Each tail boom of an unmanned aircraft is a carbon tube, 35 mm outside and 33 mm inside. Its rear end needs a spigot that plugs into the tail. Lengths in mm, backwards from the tube's end:

- Spigot: slides in a 26.06 bore, 80.8 deep.
- A sprung 4 mm pin drops into it from the side at 18 and locks it.
- An M5 hand screw pulls on it at 52, from the same side. This thread is used at every rigging and must not shake loose.
- An electrical plug of 16 diameter, 18 long, sits in the spigot's end; its lead comes through the tube.
- Tail load: 150 N at about 75.
- Weight here costs balance.

Quantity: 240 a year, two per aircraft.

At the tube's end the bending is 150 N × 75 mm, or 11 N·m. That is small, so mass decides most of the sizes. I turn it from 6061.

The glued part is 32.8 mm in diameter, for a 0.1 mm glue line, and 40 mm long. Bored to 30 mm, it has a wall of only 1.4 mm. The spigot is 26 mm outside and 80 mm long. As far as 44 mm it is bored to 22 mm, where bending reaches about 13 MPa. A 4.2 mm hole there takes the locking pin.

Beyond that the bore narrows to 16.2 mm. This holds the plug, and the 4.9 mm wall gives depth for a thread. An M5 thread in aluminium would wear, so I tap M8 for a steel insert with a self-locking M5 thread inside. The cross holes are drilled and tapped in a jig. The lead passes through the open middle.

CAD program (build123d, mm):

```python
"""Tail ferrule."""

from build123d import *

BOND = 0.1  # glue line
PLUG_D = 16
BOOM_BORE = 33
FERRULE_D, FERRULE_OUT, FERRULE_STEP = 26, 80, 44  # its waist is bored to the step
FERRULE_LOCK, FERRULE_SCREW = 18, 52  # a sprung plunger locks each joint, and a ring screw takes up its play
PLUNGER_HOLE = 4.2
TAIL_FERRULE_IN = 40


def boss(seats, d, top, bottom, mode=Mode.ADD):
    """Round bosses, or holes, along the z of each seat."""
    add([Solid.make_cylinder(d / 2, top - bottom, Plane(s).offset(bottom)) for s in seats], mode=mode)


def turn(profile, mode=Mode.ADD, at=Location()):
    """A profile of (radius, z) turned about z."""
    add(at * Solid.revolve(Face(Wire.make_polygon([(r, 0, z) for r, z in profile])), 360, Axis.Z), mode=mode)


def ferrule_seat(place, radius, z=FERRULE_SCREW):
    """For a ferrule whose z points out of the boom and whose screw or plunger comes from its x."""
    return place * Pos(radius, 0, z) * Rot(0, 90, 0)


def ferrule(length, bore, waist, lock=Location()):
    """Bonded into the boom, about the boom's end. Its bore steps down from the bonded part to the waist, and to the seat of thread insert and plug."""
    glued, out, plug = BOOM_BORE / 2 - BOND, FERRULE_D / 2, PLUG_D / 2 + BOND
    with BuildPart() as p:
        turn([(bore / 2, -length), (glued - 0.5, -length), (glued, 0.5 - length), (glued, 0), (out, 0), (out, FERRULE_OUT - 1), (out - 1, FERRULE_OUT),
              (plug, FERRULE_OUT), (plug, FERRULE_STEP), (waist / 2, FERRULE_STEP), (waist / 2, -6), (bore / 2, -6)])
        boss([ferrule_seat(Location(), out)], 8, 0, -8, Mode.SUBTRACT)  # M8
        boss([ferrule_seat(lock, out, FERRULE_LOCK)], PLUNGER_HOLE, 0, -8, Mode.SUBTRACT)
    return p.part


TAIL_FERRULE_BORES = (30, 22)

result = ferrule(TAIL_FERRULE_IN, *TAIL_FERRULE_BORES)
```
